A ring light stands on a post above a mirror, on a machine's deck. The post must come off sideways for cleaning, without disturbing what it is fixed to. This part stays on the deck and holds the post.

From the light's axis (x toward the post) and the deck's top:

- Deck: M4 threads at x 10, y ±9, screwed from above before the mirror goes in.
- Post: flat sheet, 50 mm wide, inner face at x 39. M4 screws from outside at y 0, heights 11 and 28.
- The mirror's carrier slopes overhead, its underside 21 mm up at x 0 and 47 mm up at x 26.
- A hand may push the light with 50 N along x, 83 mm above the deck.

Dry indoor air, no loose paint near the optics. We need 150 a year.

This is an angle: one leg on the deck, one against the post. I fold it from 2 mm 304, which needs no paint that could flake near the optics.

It is 50 mm wide, like the post. The deck leg runs from x 0 to 39 under the sloping carrier, and the upright is 35 mm high, enough for both post screws. Those screws come from outside, where nobody can hold a nut behind, so the upright has two 5.4 mm holes for hardened clinch nuts.

The push sets the thickness. 50 x 83 = 4,150 N mm runs down the upright and along the deck leg to its screws. That line is the weakest: two 4.5 mm holes leave 41 mm of width, or 27.3 mm³, so 152 MPa. 304 bears that. In 1.5 mm sheet it would be 270 MPa and the light would stay crooked after a knock.

CAD program (CadQuery, mm):

```python
"""Light foot."""

import cadquery as cq

CLEAR = {2.5: 2.9, 3: 3.4, 4: 4.5, 5: 5.5, 6: 6.6}
CLINCH_HOLE = 5.4
BRACKET_T = 2
POST_X = 41
POST_W = 50
POST_SCREWS = [(10, -9), (10, 9)]
POST_FOOT_H, POST_SCREW_ZS = 35, (11, 28)


def make_light_foot():
    """The ring light's axis is z."""
    face = POST_X - BRACKET_T
    bend = 2 * BRACKET_T
    foot = (
        cq.Workplane("XZ")
        .moveTo(0, 0)
        .lineTo(face - bend, 0)
        .tangentArcPoint((face, bend), relative=False)
        .lineTo(face, POST_FOOT_H)
        .lineTo(face - BRACKET_T, POST_FOOT_H)
        .lineTo(face - BRACKET_T, bend)
        .tangentArcPoint((face - bend, BRACKET_T), relative=False)
        .lineTo(0, BRACKET_T)
        .close()
        .extrude(POST_W / 2, both=True)
    )
    screws = cq.Workplane("XY").pushPoints(POST_SCREWS).circle(CLEAR[4] / 2).extrude(BRACKET_T)
    clinches = (
        cq.Workplane("YZ", origin=(face, 0, 0))
        .pushPoints([(0, z) for z in POST_SCREW_ZS])
        .circle(CLINCH_HOLE / 2)
        .extrude(-BRACKET_T)
    )
    return foot.cut(screws).cut(clinches)


result = make_light_foot()
```
